This gear takes the power off a tiny solar-driven motor in a toy robot. The motor's shaft is 0.8 mm thick and stands 4.6 mm out of its front face; a nose round the shaft takes up the first 0.6 mm. The gear drives a 38-tooth acetal wheel of module 0.4 and 20° pressure angle, on a parallel axis 9.37 mm away. That wheel's 1.4 mm face lies 2.3 to 3.7 mm in front of the motor's face.

We want a reduction of at least 4.5:1. The motor runs at up to 12,000 rpm and stalls at 0.067 mN·m. The gear must go on by hand, always to the same depth, and stay on without glue. It runs dry inside a closed case. We need 200,000 a year.

Eight teeth give 38/8 = 4.75:1; nine would give only 4.2. So few teeth are undercut at the standard profile, so I shift it outward by 0.45 module. This thickens the roots and suits the 9.37 mm centre distance, which is 0.17 mm over standard.

At stall the tooth force is 0.067/1.6 = 0.04 N, so strength is no concern and dry running decides: moulded acetal.

The bore is 0.78 mm, 0.02 mm tight on the shaft, and blind. The shaft bottoms on a 1 mm closed end, which sets the depth without a gauge. The gear is 4.6 mm long, so about 3.2 mm grips behind the lead-in. It stops 0.4 mm short of the motor's nose and covers the wheel's whole face. The closed end also takes the gate in its middle, away from the teeth.

The part in build123d (millimetres):

```python
"""Motor pinion. z = 0 is its closed end, 5.6 mm in front of the motor's face; z runs toward the motor."""

from math import acos, atan2, cos, degrees, pi, radians, sin, tan
from build123d import *

DRAFT = 1.0
LEAD = 0.3  # lead-in on pegs, shafts and bores
LIGHT = 0.02
CENTRE = (0, 0)
MODULE, PRESSURE, BACKLASH = 0.4, 20, 0.06
MOTOR_TEETH = 8
MOTOR_SHIFT = 0.45
WHEEL_TOP = 1.05
MOTOR_TOP = 0.8
DEDENDUM = 1.35
MOTOR_SHAFT_D = 0.8
PINION_END = 1  # the closed end of a pinion, on which its shaft bottoms
MOTOR_PINION_W = 4.6


def polar(radius, angle, centre=(0, 0)):
    return centre[0] + radius * cos(radians(angle)), centre[1] + radius * sin(radians(angle))


CUT = Mode.SUBTRACT


def rise(length, angle=DRAFT):
    return abs(length) * tan(radians(angle))


def outline(points, plane=Plane.XY, z=0, inset=0):
    """A sketch of straight sides and round corners, moved in by inset."""
    corners = [Vector(p[0], p[1]) for p in points]
    sense = 1 if sum(a.cross(b).Z for a, b in zip(corners, corners[1:] + corners[:1])) > 0 else -1
    bends = []
    for k, corner in enumerate(corners):
        come, go = (corner - corners[k - 1]).normalized(), (corners[(k + 1) % len(corners)] - corner).normalized()
        turn = atan2(come.cross(go).Z, come.dot(go))
        inward = Vector(-come.Y - go.Y, come.X + go.X).normalized() * sense
        radius = points[k][2] and max(points[k][2] - (inset if turn * sense > 0 else -inset), 0.15)
        bends.append((corner + inward * inset / cos(turn / 2), radius * tan(abs(turn) / 2), come, go, abs(turn)))
    marks = []
    for k, (corner, reach, come, go, turn) in enumerate(bends):
        reach *= min(1, *(0.98 * (corner - other).length / (reach + far + 1e-9) for other, far, *_ in (bends[k - 1], bends[(k + 1) % len(bends)])))
        marks.append((corner - come * reach, corner + (go - come).normalized() * reach * tan(turn / 4), corner + go * reach))
    with BuildSketch(plane.offset(z)) as sketch:
        with BuildLine():
            for k, (start, middle, end) in enumerate(marks):
                Line(marks[k - 1][2], start)
                if points[k][2]:
                    ThreePointArc(start, middle, end)
        make_face()
    return sketch.sketch


def upright_plane(plane, at=(0, 0)):
    """The plane through at that holds that plane's x and its normal."""
    return Plane(plane.from_local_coords((*at, 0)), x_dir=plane.x_dir, z_dir=-plane.y_dir)


def turned(profile, at=(0, 0), plane=Plane.XY, mode=Mode.ADD):
    """A profile of (radius, z) revolved about the plane's normal through at."""
    side, ends = upright_plane(plane, at), [(0, profile[0][1]), *profile, (0, profile[-1][1])]
    revolve(outline([(r, z, 0) for r, z in ends], side), Axis(side.origin, plane.z_dir), mode=mode)


def bore(at, d, mouth, end, plane=Plane.XY, lead=LEAD, draft=0):
    """A round hole with a lead-in at its mouth."""
    step, r = lead if end > mouth else -lead, d / 2 + rise(end - mouth, draft)
    turned([(r + lead, mouth), (r, mouth + step), (d / 2, end)] if lead else [(r, mouth), (d / 2, end)], at, plane, CUT)


def gear_sketch(teeth, z, shift=0.0, addendum=WHEEL_TOP):
    """Involute teeth, the first along x."""
    pitch, angle = MODULE * teeth / 2, radians(PRESSURE)
    base, root, top = pitch * cos(angle), pitch - MODULE * (DEDENDUM - shift), pitch + MODULE * (addendum + shift)
    involute = lambda a: tan(a) - a
    half = lambda r: degrees((pi / 2 + 2 * shift * tan(angle)) / teeth - BACKLASH / 4 / pitch + involute(angle) - involute(acos(min(base / r, 1))))
    radii = [root, (max(base, root) + top) / 2, top]
    with BuildSketch(Plane.XY.offset(z)) as sketch:
        with BuildLine():
            for k in range(teeth):
                middle, following = 360 * k / teeth, 360 * (k + 1) / teeth
                flanks = [[polar(r, middle + side * half(r)) for r in radii] for side in (-1, 1)]
                ThreePointArc(*flanks[0])
                Line(flanks[0][2], flanks[1][2])
                ThreePointArc(*flanks[1][::-1])
                Line(flanks[1][0], polar(root, following - half(root)))
        make_face()
    return sketch.sketch


with BuildPart() as pinion:
    extrude(gear_sketch(MOTOR_TEETH, 0, MOTOR_SHIFT, MOTOR_TOP), MOTOR_PINION_W)
    bore(CENTRE, MOTOR_SHAFT_D - LIGHT, MOTOR_PINION_W, PINION_END)

result = pinion.part
```
